Design the handle of a three-pole load break switch; 30,000 a year, cabinet air up to 40 °C. Datum: underside, on the shaft's axis; z up, r toward the grip, mm.

- Shaft: unearthed steel, 10 square from z 0 to 20, M4 thread in its end.
- Torque: 9.5 N m working, with at most 120 N at mid-grip; 30 N m forced.
- Below: housing at z −1; terminal covers under the grip at z −22.
- Room: r 165, z 71.
- Detent, 13 from the axis, 90° anticlockwise from the grip: 8 ball, 7.6 spring ending at z 30.5.
- Lock pin at r 25: 10.6 bush, z 0 to 12; above it a 9 head, up to z 28.
- Lock lever: 3 thick, r 21.5 to 75.5, on a 3 x 16 pin at r 36, z 33.5. Folded, its tip rests at z 24 and its shackle hole is covered. Lifted, the 8.5 hole is clear at r 64, z 44.

An unearthed shaft calls for an insulating handle, and 30,000 a year pay for an injection mould. PA6-GF30 suits the forced load: spread evenly over half of each face of the square, 30 N m presses the socket with 30,000 / (4 × 5 × 20 × 2.5) = 30 N/mm². Ribs tie the socket to the hub's skin.

The grip grooves centre on 100.5 mm, so 9.5 N m takes 95 N. There the arm's underside is 31 mm above the terminal covers, which leaves room for fingers.

The top falls by 11° along the arm. At the lifted shackle hole it is down to 39.1 mm, just below the hole's edge at 39.8 mm. A level top at the 51.5 mm it has over the shaft would bury the hole.

A 4 mm slot takes the lever, and a cross rib at 73.5 mm is its rest. The handle is cored from below to walls of about 3.2 mm, with bosses left round the detent and lock bores. The pivot hole is blind and needs one side pin in the mould.

The model, in build123d:

```python
"""Handle."""

from math import cos, radians, tan
from build123d import *

DRAFT, FINE_DRAFT = 1, 0.5
CUT = Mode.SUBTRACT
SIDES = (-1, 1)
SQUARE = 10
SQUARE_L = 20
DETENT_R = 13
HUB_R, HUB_H, HANDLE_H, SLOPE = 22, 32.5, 51.5, 11
ARM_W, ARM_H, REACH, HEEL = 19, 23.5, 134.5, 33
FAN_ANGLE, HANDLE_WALL, SOCKET_FLOOR = 36, 3.2, 4
GROOVES = [77 + i * 9.4 for i in range(6)]
ARM_RIBS, SOCKET_BOSS = (73.5, 93, 112), 17
SLOT_W, SLOT_ENDS, SLOT_FLOOR = 4, (13.5, 77), 24
PIVOT_X = -7.7
PIVOT_R = 36
PIVOT_Z = 33.5
PIVOT_D = 3
LOCK_R = 25
BUSH_D = 10.5
BUSH_H = 12
KNURL_L = 3
DETENT_BORE = 8.5
DETENT_TOP = 30.5


def handle_top(r):
    return HANDLE_H - r * tan(radians(SLOPE))


def pad(size, z0, z1, at=((0, 0),), r=1.5, taper=DRAFT, mode=Mode.ADD):
    """Round or oblong pads or pockets: full size at z0, drafted toward z1."""
    with BuildSketch(Plane.XY.offset(z0)) as plan:
        with Locations(*at):
            RectangleRounded(*size, r) if isinstance(size, tuple) else Circle(size / 2)
    extrude(plan.sketch, z1 - z0, taper=taper, mode=mode)


def hole(d, z0, z1, at=((0, 0),)):
    pad(d, z0, z1, at, taper=0, mode=CUT)


def outline(*corners, mode=Mode.ADD):
    """A polygon in the open sketch; a corner's third number is its radius."""
    with BuildSketch() as shape:
        Polygon(*[c[:2] for c in corners], align=None)
        for x, y, r in (c for c in corners if len(c) == 3):
            fillet(shape.vertices().sort_by_distance((x, y, 0))[0], r)
    face = shape.face()
    add(face if face.normal_at().Z > 0 else -face, mode=mode)


HANDLE_TOP = Plane(Location((0, 0, HANDLE_H), (SLOPE, 0, 0)))


def handle_underside():
    """All that lies under the arm, in front of the heel."""
    with BuildPart() as under:
        with BuildSketch(Plane.YZ):
            far = REACH + 30
            outline((-HEEL + 0.5, 0), (-HEEL, handle_top(HEEL) - ARM_H), (-far, handle_top(far) - ARM_H), (-far, -40), (-HEEL + 0.5, -40))
        extrude(amount=60, both=True)
    return under.part


def handle_body(inset, skin=0):
    """Hub, fan and arm or, inset by a wall, their room."""
    fan = radians(FAN_ANGLE)
    apex = -1.5 + inset / cos(fan)
    with BuildPart() as body:
        pad(2 * (HUB_R - inset), 0, HANDLE_H + 6, taper=1.5)
        with BuildSketch(Plane.XY.offset(HUB_H - inset)):
            outline((0, apex), (30, apex + 30 * tan(fan)), (30, -30), (-30, -30), (-30, apex + 30 * tan(fan)))
        extrude(amount=40, taper=-DRAFT, mode=CUT)
        with Locations((0, 0, HUB_H - inset)):
            Cone(HUB_R - inset - 1.5, 5, 3, align=(Align.CENTER, Align.CENTER, Align.MIN))
        side = inset + skin
        pad((ARM_W - 2 * side, REACH + 12 - side), 0, HANDLE_H + 6, [(0, (12 - REACH + side) / 2)], r=max(2.5 - side, 1.2), taper=0.7)
        split(bisect_by=HANDLE_TOP.offset(-side), keep=Keep.BOTTOM)
    return body.part


def handle_slot(mode):
    pad((SLOT_W, SLOT_ENDS[1] - SLOT_ENDS[0]), HANDLE_H, SLOT_FLOOR, [(0, -sum(SLOT_ENDS) / 2)], r=0.5, taper=FINE_DRAFT, mode=mode)


def pivot_hole(length, mode):
    """The lock lever's grooved pin is driven in from the right"""
    with BuildSketch(Plane.YZ.offset(PIVOT_X)) as plan:
        with Locations((-PIVOT_R, PIVOT_Z)):
            Circle(PIVOT_D / 2)
    extrude(plan.sketch, length, mode=mode)


def bush_body(d, at, mode):
    """The lock bush or its seat: a straight band for the knurl, then the mould's draft"""
    pad(d, 0, KNURL_L, [at], taper=0, mode=mode)
    pad(d, KNURL_L, BUSH_H, [at], taper=FINE_DRAFT, mode=mode)


def handle_room():
    """The handle is cored from below, round its socket, detent, lock bore, pivot and ribs"""
    with BuildPart() as room:
        add(handle_body(HANDLE_WALL))
        pad((SOCKET_BOSS, SOCKET_BOSS), HANDLE_H + 6, 0, r=6, taper=FINE_DRAFT, mode=CUT)
        pad((DETENT_BORE + 15, DETENT_BORE + 5), HANDLE_H, 0, [(DETENT_R + 5, 0)], r=6.5, taper=FINE_DRAFT, mode=CUT)
        pad((ARM_W - 2, 16.2), HANDLE_H, 0, [(0, -LOCK_R - 0.2)], r=2, taper=FINE_DRAFT, mode=CUT)
        pad((8, 7.5), HANDLE_H, PIVOT_Z - 4, [(i * 8.2, -PIVOT_R) for i in SIDES], r=0.5, taper=FINE_DRAFT, mode=CUT)
        pad((ARM_W, 2.8), HANDLE_H, 0, [(0, -r) for r in ARM_RIBS], r=0.5, taper=FINE_DRAFT, mode=CUT)
        pad((2.8, 2 * HUB_R), HANDLE_H + 6, 0, [Rot(0, 0, a) for a in (0, 90)], r=0.5, taper=FINE_DRAFT, mode=CUT)
    return room.part


with BuildPart() as handle:
    add(handle_body(0))
    fillet(handle.faces().filter_by(HANDLE_TOP)[0].edges(), 0.8)
    with BuildPart(mode=CUT):  # grip grooves
        pad((2 * ARM_W, 1.3), HANDLE_H, 0, [(0, -r) for r in GROOVES], r=0.5, taper=FINE_DRAFT)
        add(handle_body(0, 0.4), mode=CUT)
    add(handle_room(), mode=CUT)
    add(handle_underside(), mode=CUT)
    handle_slot(CUT)
    pad((SQUARE + 0.4, SQUARE + 0.4), 0, SQUARE_L, r=0.3, taper=FINE_DRAFT, mode=CUT)  # for the 10 mm square shaft
    hole(4.5, 0, HANDLE_H)
    pad(8.6, HANDLE_H + 2, SQUARE_L + SOCKET_FLOOR, taper=FINE_DRAFT, mode=CUT)
    bush_body(BUSH_D, (0, -LOCK_R), CUT)
    pad(BUSH_D - 0.5, BUSH_H, handle_top(LOCK_R) - HANDLE_WALL, [(0, -LOCK_R)], taper=FINE_DRAFT, mode=CUT)
    pad(DETENT_BORE, 0, DETENT_TOP, [(DETENT_R, 0)], taper=FINE_DRAFT, mode=CUT)
    pivot_hole(ARM_W, CUT)
    with BuildSketch(HANDLE_TOP):
        outline((-3.3, 3), (3.3, 3), (0, 16.5))  # pointer
        Circle(4.8)
    extrude(amount=-0.5, mode=CUT)

result = handle.part
```
